This cross member joins both front wheel supports of a small greenhouse rover to its frame. Datum: the member's centre, with x across the rover, y to the rear and z up, square to the member.

- A 40 mm square tube lies along its top, flush with its rear face at y = 40. The top is at z = 25, the underside at z = -25.
- Two rails, 40 mm wide, meet its back and underside at x = ±100.
- Wheel supports, 5 mm plates at x = ±140 to ±145, join permanently across the underside and 42 mm up the back.
- A lamp hangs from two M5 screws entering from below at x = ±30, y = 20.
- The wheels leave 320 mm of free width.
- Each wheel can put in 39 N m of bending and 23 N m of torque about x: its drive's 14 N m gives 80 N of thrust at the ground, 282 mm below the datum.
- Wet, soiled surroundings; 20 a year.

The two wheel supports bend and twist this member, so I want a closed section that welds easily. Structural steel tube, sawn to length, needs no tooling.

The faces given make it 80 x 50 mm, and I choose a 2 mm wall. The 80 mm depth gives each wheel support a long seam, and half of the top stays free in front of the upper tube. Bending is light: 39 N m over a section modulus of about 8,400 mm³ is 4.6 MPa. Torque gives 23,000/(2 × 78 × 48 × 2), about 1.5 MPa. The 2 mm wall is there for welding more than for strength.

At 295 mm long, the tube ends 2.5 mm outside the support plates, enough for a seam on the outside, and stays 12.5 mm clear of each wheel. A 2 mm wall is too thin to tap for the lamp, so two 7 mm holes in the underside take M5 rivet nuts. The tube is powder coated with the frame. Powder hardly reaches the inside, and with open ends beside the wheels, wet soil would rust the wall from within. So I close each end with a bought push-in plastic plug for 80 x 50 x 2 mm tube, fitted after coating and before the wheels go on. Its head is at most 5 mm thick, to stay at least 7.5 mm clear of the wheel.

The model, in CadQuery:

```python
"""Lower tube."""

import cadquery as cq

SIDES = (1, -1)
RIVET_NUT_HOLE = 7
TUBE_WALL = 2
TUBE_R = 4
NOSE_L, NOSE_DEPTH, NOSE_H = 295, 80, 50
LAMP_BOLT_X = 30
LAMP_BOLT_Y = 60
THROUGH_WALL = TUBE_WALL + 3
LOWER_TUBE_HOLES = [(side * LAMP_BOLT_X, LAMP_BOLT_Y - NOSE_DEPTH / 2) for side in SIDES]

bore = (
    cq.Workplane("XY")
    .box(NOSE_L, NOSE_DEPTH - 2 * TUBE_WALL, NOSE_H - 2 * TUBE_WALL)
    .edges("|X")
    .fillet(TUBE_R - TUBE_WALL)
)
rivet_nut_holes = (
    cq.Workplane("XY", origin=(0, 0, -NOSE_H / 2))
    .pushPoints(LOWER_TUBE_HOLES)
    .circle(RIVET_NUT_HOLE / 2)
    .extrude(THROUGH_WALL)
)

# a bought plastic plug closes each end after coating
tube = (
    cq.Workplane("XY")
    .box(NOSE_L, NOSE_DEPTH, NOSE_H)
    .edges("|X")
    .fillet(TUBE_R)
    .cut(bore)
    .cut(rivet_nut_holes)
)

result = tube
```
